- Job: the pin on which a drone's folding arm swings, and which carries half of the locked joint in flight.
- Fork: two cheeks with reamed 12 H7 holes, outer faces 44 mm apart, 18.2 mm between them. The datum is one outer face.
- Between the cheeks: the arm's leaf, with two bushes of 12 mm bore, each 7 mm long and 4 mm apart.
- Load: 11 kN across the pin at full throttle.
- Motion: 110° by hand, a few times a day.
- It must not work its way out under vibration, yet must come out for repair.
- Rain and road salt.
- 240 a year.

Shear is mild: 11 kN over two sections of 112 mm² is 49 MPa. Bending governs. Each cheek takes 5.5 kN about 10 mm from the middle of its bush, so the pin sees 55 N m, or some 330 MPa at 12 mm diameter. Quenched and tempered 42CrMo4 yields at about twice that.

The pin is turned to 11.96 mm, which runs freely in the reamed holes. An 18 mm head, 2.5 mm thick, stops it at one cheek. At the other end a groove for a standard 12 mm circlip starts 44.1 mm under the head, so the clip goes on with 0.1 to 0.2 mm of play and does not pinch the fork. The tip has a 0.7 mm chamfer to lead it through the bushes. A thin nickel plate keeps off rust without spoiling the fit.

The part in FreeCAD (millimetres):

```python
"""Pivot pin."""

import FreeCAD as App
import Part
from FreeCAD import Vector

RIB_W = 44
PIN_D = 12


def turned(*profile):
    """A body of revolution about z from (radius, z) corners."""
    points = [Vector(r, 0, z) for r, z in profile]
    face = Part.Face(Part.makePolygon(points + points[:1]))
    return face.revolve(Vector(0, 0, 0), Vector(0, 0, 1), 360)


PIN_R = (PIN_D - 0.04) / 2  # runs in reamed 12 H7 holes
PIN_CLIP_Z, PIN_L = RIB_W + 0.1, RIB_W + 4
PIVOT_PROFILE = ((0, 2.5), (8.5, 2.5), (9, 2), (9, 0), (PIN_R, 0), (PIN_R, -PIN_CLIP_Z), (5.75, -PIN_CLIP_Z), (5.75, -PIN_CLIP_Z - 1.1), (PIN_R, -PIN_CLIP_Z - 1.1),
                 (PIN_R, -PIN_L + 0.7), (PIN_R - 0.7, -PIN_L), (0, -PIN_L))

result = turned(*PIVOT_PROFILE)
Part.show(result)
```
